Each stator tooth of a 220 V servo motor carries a coil of 2.04 mm enamelled wire. At both ends of the tooth, something must turn the wire round and keep it off the steel. The datum is the stack's end face; radii are from the motor's axis.

- Tooth 14 wide, its flanks running from radius 51.5 to 71. A 3 mm hole in the yoke at radius 74.5.
- Film liners, 0.25 thick, cover the flanks and stand 2.5 above the datum.
- The coil has nine rows at a pitch of 2.1, in up to three layers. The innermost row has one layer. The full coil rises to 16.
- A circuit board, 101 to 152 in diameter, must rest at least 1.5 clear of the coil.
- Nothing inside radius 49.9; teeth repeat every 30°.
- Winding up to 130 °C; flame-retardant.
- 288,000 a year.

At 288,000 a year, with a curved saddle and thin cheeks, this is an injection moulding. PBT with 30% glass, V0 grade, stays stiff at winding heat.

The saddle is as wide as the tooth and round on top, 9.75 high: the liner's 2.5, half the tooth, and the film's 0.25. The first layer thus leaves the liner and turns in a clean half circle. The saddle is cored from below to walls of 1.5, so it cools evenly, and the mould parts at the seat.

Two cheeks, 1.5 thick, leave 19.5 between them for nine rows that need 18.8. The inner cheek is 12 high, enough for the single layer beside it, and starts at radius 50, clear of the bore. The outer one is 32 wide and 18 high. It guards all three layers and holds the board 2 above the coil.

A foot with a 2.8 peg in the yoke's hole locates the piece until the wire traps it.

The model, in FreeCAD:

```python
"""Tooth insulator. Stands on the end of the tooth on +Y: a saddle for the wire between two cheeks, and a foot with a peg."""

import math

import FreeCAD as App
import Part
from FreeCAD import Vector

PLAY = 0.2  # round what is moulded, stamped or die-cut
TOOTH_W = 14
SLOT_IN = 51.5
SLOT_OUT = 71
PEG_AT, PEG_D, PEG_L = 74.5, 3, 3
LINER_T = 0.25
LINER_PROUD = 2.5
CHEEK_T, CHEEK_H, CHEEK_W, FOOT_T = 1.5, (12, 18), (22, 32), 1.6  # inner and outer cheek; the outer one holds the board 2 clear of the coil


def arch(width, height, y):
    """A round-topped section whose flanks lean in by 2 degrees."""
    lean = math.radians(2)
    radius = width / 2 - 0.2
    z = height - radius
    x = width / 2 - z * math.tan(lean) - radius / math.cos(lean)
    right = [Vector(width / 2, y, 0)]
    for angle in (lean, math.radians(46), math.radians(90)):
        right.append(Vector(x + radius * math.cos(angle), y, z + radius * math.sin(angle)))
    left = [Vector(-p.x, p.y, p.z) for p in right]
    outline = [
        Part.LineSegment(left[0], right[0]),
        Part.LineSegment(right[0], right[1]),
        Part.Arc(right[1], right[2], right[3]),
        Part.LineSegment(right[3], left[3]),
        Part.Arc(left[3], left[2], left[1]),
        Part.LineSegment(left[1], left[0]),
    ]
    return Part.Face(Part.Wire([curve.toShape() for curve in outline]))


def rounded_rectangle(width, depth, radius, y, z):
    """A level outline with rounded corners, centred on x = 0."""
    dx, dy = width / 2 - radius, depth / 2 - radius
    corners = ((dx, y + dy, 0), (-dx, y + dy, 90), (-dx, y - dy, 180), (dx, y - dy, 270))
    arcs = [Part.makeCircle(radius, Vector(cx, cy, z), Vector(0, 0, 1), a, a + 90) for cx, cy, a in corners]
    edges = []
    for arc, following in zip(arcs, arcs[1:] + arcs[:1]):
        edges += [arc, Part.makeLine(arc.Vertexes[-1].Point, following.Vertexes[0].Point)]
    return Part.Wire(edges)


def tapered_block(width, depth, radius, y, height, taper):
    """A rounded block on z = 0 whose sides lean in by taper degrees."""
    inset = height * math.tan(math.radians(taper))
    bottom = rounded_rectangle(width, depth, radius, y, 0)
    top = rounded_rectangle(width - 2 * inset, depth - 2 * inset, radius - inset, y, height)
    return Part.makeLoft([bottom, top], True, True)


crown = LINER_PROUD + TOOTH_W / 2 + LINER_T
saddle = arch(TOOTH_W, crown, SLOT_IN - CHEEK_T / 2).extrude(Vector(0, SLOT_OUT + CHEEK_T - SLOT_IN, 0))

cheeks = []
for y, width, height in zip((SLOT_IN - CHEEK_T / 2, SLOT_OUT + CHEEK_T / 2), CHEEK_W, CHEEK_H):
    cheeks.append(tapered_block(width, CHEEK_T, 0.5, y, height, 0.8))

foot = tapered_block(TOOTH_W, 2 * PEG_D, 1, PEG_AT, FOOT_T, 1)

peg = Part.makeCylinder((PEG_D - PLAY) / 2, PEG_L, Vector(0, PEG_AT, -PEG_L))
peg = peg.makeChamfer(0.4, [e for e in peg.Edges if e.CenterOfMass.z < -PEG_L + 0.01])

insulator = saddle.multiFuse(cheeks + [foot, peg]).removeSplitter()

# the saddle is cored out from below
core = arch(TOOTH_W - 2 * CHEEK_T, crown - CHEEK_T, SLOT_IN).extrude(Vector(0, SLOT_OUT - SLOT_IN, 0))
core_in, core_out = SLOT_IN + 0.2, SLOT_OUT - 0.2
draft = crown * math.tan(math.radians(1))
ends = Part.Face(Part.makePolygon([
    Vector(-TOOTH_W / 2, core_in, 0),
    Vector(-TOOTH_W / 2, core_out, 0),
    Vector(-TOOTH_W / 2, core_out - draft, crown),
    Vector(-TOOTH_W / 2, core_in + draft, crown),
    Vector(-TOOTH_W / 2, core_in, 0),
])).extrude(Vector(TOOTH_W, 0, 0))
insulator = insulator.cut(core.common(ends))

result = insulator
Part.show(result)
```
